This white cover closes the front half of a home robot's tower. Datum: floor, centre plane, and the front face of the tower's columns (y 0).

- Foot: a band's rim at 218 mm, 413 mm wide, its front at y 192.
- Top: a cap, 304 mm wide, its front at y 83. Its rim is at 797 mm at the rear and falls 6.5 degrees forward.
- Flanks: meet a rear cover along the widest line, and must not gape.
- Support: M5 standoffs at x ±65, ending at y 150 (height 300) and y 85 (height 660).
- Two depth cameras, 90 x 25 x 25 mm, on the centre plane: one looks 25 degrees down, one 35 up.
- Two 12 mm floor sensors, 600 mm high, looking 33 degrees down and 10 outward.
- A 22 mm stop button and a 19 mm push button, in reach from the front.
- Knocks and wiping; 1,000 a year.

So many seats at different angles suit one moulding in ABS. The risk is a side core for each, so everything is drawn round one direction of pull, forward and 5 degrees up. Screw wells, camera scoops, sensor recesses and button seats all widen along it.

The wall is 3.5 mm and follows each recess on the inside, so no thick lumps form behind them. Each scoop falls away on the side to which its camera or floor sensor looks.

Four wells take M5 screws into the standoffs, sunk below the surface. Behind each window two bosses carry the camera's bracket. Holes for buttons and sensors are drilled after moulding; those for the sensors slant to the pull and could not be moulded without cores.

Along each flank a lip 1.4 mm thick reaches 2.6 mm behind the seam, from 345 to 770 mm up. It lies in a rebate of the rear cover and keeps the long edges level.

The part in CadQuery (millimetres):

```python
"""Front shell. x to the right, y forward, z up from the floor; y = 0 lies 74.5 behind the front face of the columns."""

import math
import cadquery as cq

BODY_WALL = 3.5
SEAM, FOOT_GAP, SEAL_T = 0.4, 0.6, 2  # the white shells stand clear of band and cap; foam fills the upper gap
LAP_L = 3
LAP_AT = 2
LAP_PLAY = 0.1
LAP_ZS = (345, 770)
PILOT = 2.3
BOSS_D = 6.5
BAND_TOP = 218
BODY_TOP = 797
CAP_REAR = -12
CAP_FALL = 6.5
BODY = [(BAND_TOP, 206, -226, -20, 266, 3, 2.3), (250, 203.5, -223, -20, 260, 3, 2.3), (266, 201, -217, -20, 257, 3, 2.3),
        (274, 199.5, -206, -19, 255.5, 3, 2.3), (279, 198.5, -180, -16, 254.5, 3, 2.3), (285, 197.5, -110, -8, 253.5, 3, 2.3),
        (295, 195.5, -52, 10, 251.5, 3, 2.3), (310, 192.5, -16, 32, 248.5, 3, 2.3), (330, 189.5, 3, 52, 244.5, 3, 2.3),
        (360, 185.5, 14, 66, 238, 3, 2.3), (405, 181, 20, 73, 229, 3, 2.4), (480, 175.5, 22, 76, 214, 3, 2.5),
        (550, 170, 23, 77, 200, 3, 2.6), (630, 163, 25, 78, 184, 3, 2.7), (700, 158.5, 26, 78, 171, 3, 2.8),
        (738, 156, 22, 77, 166, 3.1, 2.9), (760, 154.5, 11, 75, 163, 3.4, 3), (775, 153.5, -4, 73, 161, 3.8, 3),
        (783, 153, -11, 72, 160, 4, 3), (BODY_TOP, 152, CAP_REAR, 72, 158, 4, 3)]
BODY_ROWS, RUN_OUT = 64, 50  # the body is lofted past both ends and trimmed
LEAN_FROM, LEAN_TO = 560, 735  # between these heights the rows take up the cap's fall


def pairs(*points):
    """Each point and its mirror image across the middle, left one first."""
    return [(s * x, *rest) for x, *rest in points for s in (-1, 1)]


CLIFF_D = 12
BRACKET_Y = 26
CROSSBAR_Y = BRACKET_Y + BODY_WALL
CROSSBAR_T = 5
UPRIGHT_X = 65
UPRIGHT_D = 40
UPRIGHT_Y = CROSSBAR_Y + CROSSBAR_T + UPRIGHT_D / 2
UPRIGHT_FRONT = UPRIGHT_Y + UPRIGHT_D / 2
FRONT_PULL = 5
SHELL_FIXINGS = [(300, 150), (660, 85)]  # height and length of the front shell's standoffs
STOP_AT, RELEASE_AT, FAR_SENSORS = (0, 162, 725), (0, 172, 668), pairs((105, 166, 600))  # seats on the front shell
CAMERAS, CAMERA_DIP = [((0, 186.5, 560), 0, 1.5), ((0, 223, 380), 180, 13)], 25
FAR_DIP, FAR_SPLAY = 33, 10
BUTTON_HOLE = 19.25


def tan(degrees):
    return math.tan(math.radians(degrees))


def fall(y):
    """How far the cap lies lower at y than at its rear edge."""
    return (y - CAP_REAR) * tan(CAP_FALL)


def section(z, half, rear, mid, front, n_rear, n_front):
    """An outline of two half ovals, level up to LEAN_FROM and falling toward the front above it. n: 2 is an ellipse, 4 nearly square. Its one vertex lies at the rear."""
    lean = min(max((z - LEAN_FROM) / (LEAN_TO - LEAN_FROM), 0), 1)
    points = []
    for k in range(32):
        a = math.pi * (k / 16 - 1 / 2)
        c, s = math.cos(a), math.sin(a)
        n, depth = (n_front, front - mid) if s > 0 else (n_rear, mid - rear)
        r = (abs(c) ** n + abs(s) ** n) ** (-1 / n)
        y = mid + depth * r * s
        points.append(cq.Vector(half * r * c, y, z - lean * lean * (3 - 2 * lean) * fall(y)))
    return cq.Wire.assembleEdges([cq.Edge.makeSpline(points, periodic=True, parameters=list(range(33)))])


def smooth(rows, count):
    """So many rows at even steps, on curves through the given ones that never overshoot them."""
    steps = [math.hypot(b[0] - a[0], 0.35 * (b[2] - a[2])) for a, b in zip(rows, rows[1:])]
    rates = [[(v - u) / h for u, v in zip(a, b)] for a, b, h in zip(rows, rows[1:], steps)]
    slopes = [rates[0], *([2 * p * q / (p + q) if p * q > 0 else 0 for p, q in zip(a, b)] for a, b in zip(rates, rates[1:])), rates[-1]]
    out = []
    for i in range(count):
        s, k = i * sum(steps) / (count - 1), 0
        while k < len(steps) - 1 and s > steps[k]:
            s, k = s - steps[k], k + 1
        t, h = s / steps[k], steps[k]
        out.append(tuple((1 + 2 * t) * (1 - t) ** 2 * a + t * (1 - t) ** 2 * h * p + t * t * (3 - 2 * t) * b + t * t * (t - 1) * h * q
                         for a, b, p, q in zip(rows[k], rows[k + 1], slopes[k], slopes[k + 1])))
    return out


def row_at(rows, z):
    """The row at a height; beyond the ends the walls run straight on."""
    k = min(max(sum(r[0] <= z for r in rows) - 1, 0), len(rows) - 2)
    t = (z - rows[k][0]) / (rows[k + 1][0] - rows[k][0])
    return tuple(a + (b - a) * t for a, b in zip(rows[k], rows[k + 1]))


def lofted(rows, count, inset=0.0, below=0.0, above=0.0):
    """The solid through the rows, or the room that a wall of that thickness leaves; below and above move its ends outward."""
    rows, laid = smooth(rows, 12 * count), []
    for k, row in enumerate(rows):
        a, b = rows[max(k - 1, 0)], rows[min(k + 1, len(rows) - 1)]
        slant = math.atan2(b[2] - a[2], b[0] - a[0])
        side = row_at(rows, row[0] - inset * math.sin(slant))
        laid.append((side[0], side[1] - inset, row[2] + inset * math.cos(slant), row[3], side[4] - inset, *row[5:]))
    low, high = rows[0][0] - below, rows[-1][0] + above
    laid = [row_at(laid, low), *(r for r in laid if low + 0.5 < r[0] < high - 0.5), row_at(laid, high)]
    return cq.Solid.makeLoft([section(*r) for r in smooth(laid, count)])


def boss(x, y, root, tip, d=BOSS_D):
    """A drafted post from the height root to the height tip, d across at its tip."""
    return cq.Solid.makeCone(d / 2 + abs(tip - root) * tan(1), d / 2, abs(tip - root), cq.Vector(x, y, root), cq.Vector(0, 0, tip - root))


def cored(x, y, mouth, floor, d=PILOT):
    """A screw's pilot hole that runs on down to the wall, on a drafted pin."""
    return cq.Solid.makeCone(d / 2, d / 2 - abs(floor - mouth) * tan(0.6), abs(floor - mouth), cq.Vector(x, y, mouth), cq.Vector(0, 0, floor - mouth))


def rod(z0, z1, d):
    return cq.Solid.makeCylinder(d / 2, z1 - z0, cq.Vector(0, 0, z0))


def rounded_wire(w, h, r, z, x=0.0, y=0.0):
    outline = cq.Workplane("XY").rect(w, h).val()
    return outline.fillet2D(r, outline.Vertices()).moved(cq.Location((x, y, z)))


SHELL_FOOT, SHELL_TOP = BAND_TOP + FOOT_GAP, BODY_TOP + SEAM - SEAL_T
SEAM_HEIGHTS = (150, 190, 218, 245, 270, 292, 315, 345, 390, 450, 550, 650, 740, 820, 1000, 1200)


def seam_line(ahead):
    """The seam down the flanks, along their widest line, seen from the side."""
    rows = [(0, *BODY[0][1:]), *BODY, (1300, *BODY[-1][1:])]
    return cq.Workplane("YZ", origin=(-400, 0, 0)).spline([(row_at(rows, z)[3] + ahead, z) for z in SEAM_HEIGHTS])


def shell_share(seam):
    """The space ahead of a seam, between band and cap."""
    flank = seam.lineTo(650, SEAM_HEIGHTS[-1]).lineTo(650, SEAM_HEIGHTS[0]).close().extrude(800)
    between = (
        cq.Workplane("YZ", origin=(-400, 0, 0))
        .polyline([(-700, SHELL_FOOT), (700, SHELL_FOOT), (700, SHELL_TOP - fall(700)), (-700, SHELL_TOP - fall(-700))])
        .close()
        .extrude(800)
    )
    return flank.intersect(between)


def lap_zone():
    """The stretch of both flanks in which the lip lies."""
    low, high = LAP_ZS
    stretch = cq.Workplane("XY", origin=(-300, 40, low)).box(600, 50, high - low, centered=False)
    return shell_share(seam_line(SEAM / 2 - LAP_L)).intersect(stretch)


def on_front(at):
    """A seat on the front shell, square to the way in which it leaves the mould."""
    return cq.Location(cq.Plane(at, (-1, 0, 0), (0, 1, tan(FRONT_PULL))))


def turned(axis, degrees):
    return cq.Location((0, 0, 0), axis, degrees)


SHELL_SEATS = pairs(*((UPRIGHT_X, UPRIGHT_FRONT + length, z) for z, length in SHELL_FIXINGS))
WINDOW_W = 96
WINDOW_H = 30
STOP_HOLE = 22.25
CAMERA_TILT = turned((1, 0, 0), CAMERA_DIP + FRONT_PULL)
CAMERA_MOUNTS = [on_front(seat) * turned((0, 0, 1), turn) for seat, turn, _ in CAMERAS]
CAMERA_BACK = -30
FAR_TILTS = [turned((1, 0, 0), FAR_DIP + FRONT_PULL) * turned((0, 1, 0), math.copysign(FAR_SPLAY, -x) * math.cos(math.radians(FAR_DIP)))
             for x, _, _ in FAR_SENSORS]
FAR_SEATS = [on_front(seat) * tilt for seat, tilt in zip(FAR_SENSORS, FAR_TILTS)]
MOUNT_T = 2
MOUNT_SCREWS = pairs((22, 56))
MOUNT_KNEE = (CAMERA_TILT * cq.Location((0, 32, CAMERA_BACK - MOUNT_T / 2))).toTuple()[0]
MOUNT_Z = MOUNT_KNEE[2] + MOUNT_T / 2


def flared(floor, d, depth, angle):
    """A round recess that widens from its floor."""
    rings = [cq.Wire.makeCircle(d / 2 + z * tan(angle), cq.Vector(0, 0, z), cq.Vector(0, 0, 1)) for z in (0, depth / 2, depth)]
    return cq.Solid.makeLoft(rings).moved(floor)


def shell_well(x, y, z, inset):
    """The well of a screw; with the whole wall as inset, its hidden side."""
    floor = cq.Location(cq.Plane((x, y + BODY_WALL - inset, z), (1, 0, 0), (0, 1, 0)))
    return flared(floor, 12 + 2 * inset, 30 + inset, FRONT_PULL + 3 + inset / 4)


def scoop(tilt, w, h, r, left, right, top, bottom, inset):
    """A recess whose floor, w by h, looks down; its mouth stands 25 further out, and drops away under the line of sight."""
    floor = rounded_wire(w + 1.7 * inset, h + inset, r + inset / 2, -inset).moved(tilt)
    left, right, top, bottom = left - inset, right + inset, top + inset, bottom - 1.8 * inset
    mouth = rounded_wire(right - left, top - bottom, r + 2 + inset, 25, (left + right) / 2, (top + bottom) / 2)
    return cq.Solid.makeLoft([floor, mouth], True)


def front_recesses(inset):
    """Screw wells and the seats of camera windows, far cliff sensors and buttons."""
    windows = [scoop(CAMERA_TILT, WINDOW_W + 1, WINDOW_H + 1, 8.5, -54, 54, 16, -68, inset).moved(mount) for mount in CAMERA_MOUNTS]
    far = [scoop(tilt, 20, 20, 8, *((-15, 19) if seat[0] < 0 else (-19, 15)), 13, -42, inset).moved(on_front(seat)) for seat, tilt in zip(FAR_SENSORS, FAR_TILTS)]
    buttons = [flared(on_front(seat) * cq.Location((0, 0, -inset)), d + 2 * inset, 20, 16 + inset / 4) for seat, d in ((STOP_AT, 52), (RELEASE_AT, 26))]
    return [*(shell_well(*seat, inset) for seat in SHELL_SEATS), *windows, *far, *buttons]


def front_body(inset):
    body = lofted(BODY, BODY_ROWS, inset, RUN_OUT + inset, RUN_OUT + inset)
    return cq.Workplane(obj=body.cut(*front_recesses(inset)).clean())


def front_moulding():
    lip = cq.Workplane(obj=lofted(BODY, BODY_ROWS, LAP_AT + LAP_PLAY, RUN_OUT, RUN_OUT)).intersect(lap_zone())
    shell = front_body(0).intersect(shell_share(seam_line(SEAM / 2))).union(lip).cut(front_body(BODY_WALL))
    for mount, (_, _, wall) in zip(CAMERA_MOUNTS, CAMERAS):
        for x, y in MOUNT_SCREWS:
            shell = shell.union(boss(x, y, wall + 1.5, MOUNT_Z).moved(mount))
            shell = shell.cut(cored(x, y, MOUNT_Z, wall - 0.5).moved(mount))
        window = cq.Face.makeFromWires(rounded_wire(WINDOW_W - 12, WINDOW_H - 8, 5, 0.5, y=1.5).moved(CAMERA_TILT))
        shell = shell.cut(cq.Solid.extrudeLinear(window, cq.Vector(0, 0, -6)).moved(mount))
    for seat in SHELL_SEATS:
        shell = shell.cut(rod(-1, BODY_WALL + 1, 6).moved(on_front(seat)))
    return shell


shell = (
    front_moulding()
    .cut(rod(-6, 6, STOP_HOLE).moved(on_front(STOP_AT)))
    .cut(rod(-6, 6, BUTTON_HOLE).moved(on_front(RELEASE_AT)))
)
for seat in FAR_SEATS:
    shell = shell.cut(rod(-6, 6, CLIFF_D).moved(seat))

result = shell
```
